We need the hinge bracket for a sprung drive wheel on a small indoor robot. It hangs under a 12.7 mm steel floor plate. Take the plate's underside as z = 0; the hinge axis runs crosswise at x = 0, z = −8 mm.

The wheel's swing arm comes down through a slot in the plate, 25 mm long and 13.5 mm wide. Its lug is 12 mm thick, has a round end of 8 mm radius and turns by up to 5°. A pin of 7.95 mm joins arm and bracket. The pin carries about 70 N lengthwise when the wheel drives hard, and up to 50 N vertically. The wheel stands 36 mm outside the lug's middle, which adds moments of 3.6 N m about the lengthwise axis and 2.5 N m about the upright one.

The plate can be drilled anywhere outside its slot. Nothing may hang more than 18 mm below it, and the floor may be damp. Each robot has two, so we need 600 a year.

The shape follows from the lug and from holding two ears in line. I mill a closed frame from 6061-T6, 40 × 28.4 × 16 mm. Its slot, 25 × 12.4 mm, leaves the lug 0.2 mm on each side. The 7.5 mm end walls tie the ears together, and the slot's 3.3 mm corners suit an end mill.

Each ear is 8 mm thick, and their middles are 20.4 mm apart. The moments press on an ear with 3,600 / 20.4 = 176 N vertically and 2,500 / 20.4 = 123 N lengthwise. With half the direct loads that makes √(201² + 158²) = 256 N over 8 × 8 mm², or 4 MPa. Both 8 mm bores are reamed in one pass from the side, so they line up; 4 mm of metal stays below them.

Four M4 × 20 screws come down through the plate and go 7.3 mm into threads at x = ±16, y = ±10.2 mm, in the solid corners. Outline, slot and threads are all cut from the top.

The part in build123d (millimetres):

```python
"""Pivot block. Hangs under the floor plate (z = 0). So low a pivot keeps the wheel's load steady when it drives or brakes."""

import math
from build123d import *

PITCH = {2: 0.4, 2.5: 0.45, 3: 0.5, 4: 0.7, 5: 0.8}
TAP_DRILL = {2: 1.6, 2.5: 2.05, 3: 2.5, 4: 3.3, 5: 4.2}
FLOOR_T = 12.7
SWING_T = 12
PIVOT_D = 8
EAR_T = 8
PIVOT_PLAY = 0.2
PIVOT_BLOCK = (40, 16)
PIVOT_SLOT = 25
PIVOT_SCREW_X = 16
EAR_Y = SWING_T / 2 + PIVOT_PLAY + EAR_T / 2


def corners(length, width, at=(0, 0)):
    return [(at[0] + i * length / 2, at[1] + k * width / 2) for i in (-1, 1) for k in (-1, 1)]


def over(z):
    """A face at that height, for holes that go down."""
    return Plane.XY.offset(z)


def spots(plane, points):
    """Places on a face; on a level one, points are the piece's own x and y."""
    turn = -1 if plane.z_dir.Z < -0.999 else 1
    return Locations(*[plane.location * Pos(x, turn * y) for x, y in points])


def section(*points):
    """The half section (r, z) of a round piece."""
    return Face(Wire.make_polygon([(r, 0, z) for r, z in points]))


def bore(*points):
    """Cuts a round hole of this wall (r, depth) at the current places."""
    wall = [(r, -depth) for r, depth in points]
    add(Solid.revolve(section((0, wall[0][1]), *wall, *([(0, wall[-1][1])] if wall[-1][0] else [])), 360, Axis.Z), mode=Mode.SUBTRACT)


def drilled(d, depth):
    bore((d / 2, 0), (d / 2, depth))


def tapped(d, screw_in):
    """A blind thread for a screw that goes so far in, with the tap drill's run-on and point."""
    thread, core = round(screw_in + 2 * PITCH[d], 1), TAP_DRILL[d] / 2
    floor = round(thread + 2 * PITCH[d], 1)
    bore((d / 2, 0), (d / 2, thread), (core, thread), (core, floor), (0, floor + core * math.tan(math.radians(20))))


def block(x0, x1, y0, y1, z0, z1, r=0, mode=Mode.ADD):
    """A box between these faces, its upright edges rounded."""
    with BuildSketch(over(z0), mode=Mode.PRIVATE) as sketch:
        with Locations(((x0 + x1) / 2, (y0 + y1) / 2)):
            RectangleRounded(x1 - x0, y1 - y0, r) if r else Rectangle(x1 - x0, y1 - y0)
    extrude(sketch.sketch, z1 - z0, mode=mode)


PIVOT_SCREWS = corners(2 * PIVOT_SCREW_X, 2 * EAR_Y)

(long, high), inner, outer = PIVOT_BLOCK, EAR_Y - EAR_T / 2, EAR_Y + EAR_T / 2
with BuildPart() as clevis:
    block(-long / 2, long / 2, -outer, outer, -high, 0, r=2)
    block(-PIVOT_SLOT / 2, PIVOT_SLOT / 2, -inner, inner, -high, 0, r=3.3, mode=Mode.SUBTRACT)
    with spots(Plane.XZ.offset(outer), [(0, -high / 2)]):
        drilled(PIVOT_D, 2 * outer)
    with spots(over(0), PIVOT_SCREWS):
        tapped(4, 20 - FLOOR_T)

result = clevis.part
```
